A small robot cart weighs 25 N loaded, and when it is set down carelessly all of that can land on one castor, whose wheels trail 21 mm behind its pivot. The 3 mm floor needs reinforcing above each castor. The pivot is 20.5 mm from the inside of the front wall and 24.5 mm from the inside of the side wall. The castor's plate is 38 mm square, with M4 bolts on a 25.4 mm square about the pivot. Ten reinforcements are needed a year.

The trailing wheel tries to tilt the castor's plate: 25 N x 21 mm = 525 N mm. Over bolts 25.4 mm apart, that is about 10 N in each of two bolts. The bolts would carry this easily, but a 3 mm floor alone would flex and let the castor lean.

A 6 mm plywood pad triples the thickness at the bolts. It is laser-cut as a 41 x 49 mm rectangle, centred on the pivot, so it reaches exactly to both walls. Glued to floor, front wall and side wall, it passes the castor's load into the whole corner.

The four holes are 4.5 mm. With the pattern in the middle of the rectangle, one pad serves both corners, either face up.

The part in CadQuery (millimetres):

```python
"""Castor pad."""

import cadquery as cq

BOX_L, BOX_W, BOARD_T = 305, 255, 3
INSIDE_X, INSIDE_Y = BOX_L / 2 - BOARD_T, BOX_W / 2 - BOARD_T
M4_CLEAR = 4.5
PLY_T = 6  # the pad's plywood
CASTOR_X = -129
CASTOR_Y = 100
CASTOR_HOLES = 25.4
PAD_L, PAD_W = 2 * (INSIDE_X + CASTOR_X), 2 * (INSIDE_Y - CASTOR_Y)

pad = (
    cq.Workplane("XY")
    .rect(PAD_L, PAD_W)
    .extrude(PLY_T)
    .faces(">Z")
    .workplane(origin=(0, 0, PLY_T))
    .rarray(CASTOR_HOLES, CASTOR_HOLES, 2, 2)
    .hole(M4_CLEAR)
)

result = pad
```
